- One of two opposite walls in the lower half of a camera mast on a laboratory robot.
- Datum: the deck's upper face and the mast's vertical centre line, mm.
- It stands on a base plate 4 thick.
- Two end walls, 6 thick, meet its inner face, with their middles 52 each side of the centre line. Their M3 threads are at heights 19, 89, 159 and 234.
- An upper plate slides behind it and is held by M4 screws 40 each side, at heights 199 and 237.
- The mast may be 112 wide and this half 260 high.
- Load: a camera of 0.7 kg, about 500 above the deck, on a machine that walks.
- Keep it light. Four are made a year.

Weight high on a walking machine is what I want to avoid, and a 0.7 kg camera asks little strength. So the wall is 4 mm 6061 sheet, 110 x 245 mm, with about 44 % of its area cut away by the laser: six windows of 60 x 25 mm, one shallower at the top, and six narrow slots beside them. What stays is a ladder with full edges, where the screws are. It weighs about 160 g.

Eight M3 screws fix it to the end walls, so the four walls form a box that resists twisting. Their holes lie 3 mm from the edge and leave 1.3 mm of metal, too little for a clean laser cut. They are drilled in a jig afterwards.

The four holes for the upper plate are plain 4.5 mm. That plate holds the threads, so its height is changed from outside by moving four screws, and the four of its twin in the opposite wall, since the camera's cradle joins the two plates.

The part in CadQuery (millimetres):

```python
"""Mast side wall. y is the height above the deck."""

import cadquery as cq

CLEAR = {3: 3.4, 4: 4.5, 5: 5.5, 6: 6.6}  # ISO 273, medium
CORNER = 3.5  # corner radius of the windows and slots
MAST_L = 110
MAST_T = 4
MAST_END_T = 6
LOWER_H = 245
LOWER_SCREWS = (15, 85, 155, 230)
LOWER_WINDOWS = (28, 34, 6)
ADJUST_X, ADJUST_FIRST, ADJUST_PITCH, ADJUST_COUNT = 40, 199, 19, 12  # the rows of holes that set the mast's height


def windows(points, length, width, radius=CORNER):
    """Cutters for windows of one size, centred on these points."""
    return (
        cq.Workplane("XY")
        .pushPoints(points)
        .box(length, width, MAST_T, centered=(True, True, False))
        .edges("|Z")
        .fillet(radius)
    )


ADJUST_HOLES = [(s * ADJUST_X, ADJUST_FIRST + k * ADJUST_PITCH) for k in range(ADJUST_COUNT) for s in (-1, 1)]
TIER_SCREWS = ADJUST_HOLES[:2] + ADJUST_HOLES[4:6]
MAST_WALL_SCREWS = [(s * (MAST_L - MAST_END_T) / 2, MAST_T + y) for y in LOWER_SCREWS for s in (-1, 1)]

first, pitch, count = LOWER_WINDOWS
wall = (
    cq.Workplane("XY")
    .moveTo(0, MAST_T + LOWER_H / 2)
    .rect(MAST_L, LOWER_H)
    .extrude(MAST_T)
    .cut(windows([(0, first + 4 + k * pitch) for k in range(count)], 60, pitch - 9))
    .cut(windows([(0, 232)], 60, 14))
    .cut(windows([(s * ADJUST_X, y) for s in (-1, 1) for y in (44, 100, 156)], 8, 46))
    .pushPoints(TIER_SCREWS)
    .circle(CLEAR[4] / 2)
    .cutBlind(MAST_T)
    .pushPoints(MAST_WALL_SCREWS)
    .circle(CLEAR[3] / 2)
    .cutBlind(MAST_T)
)

result = wall
```
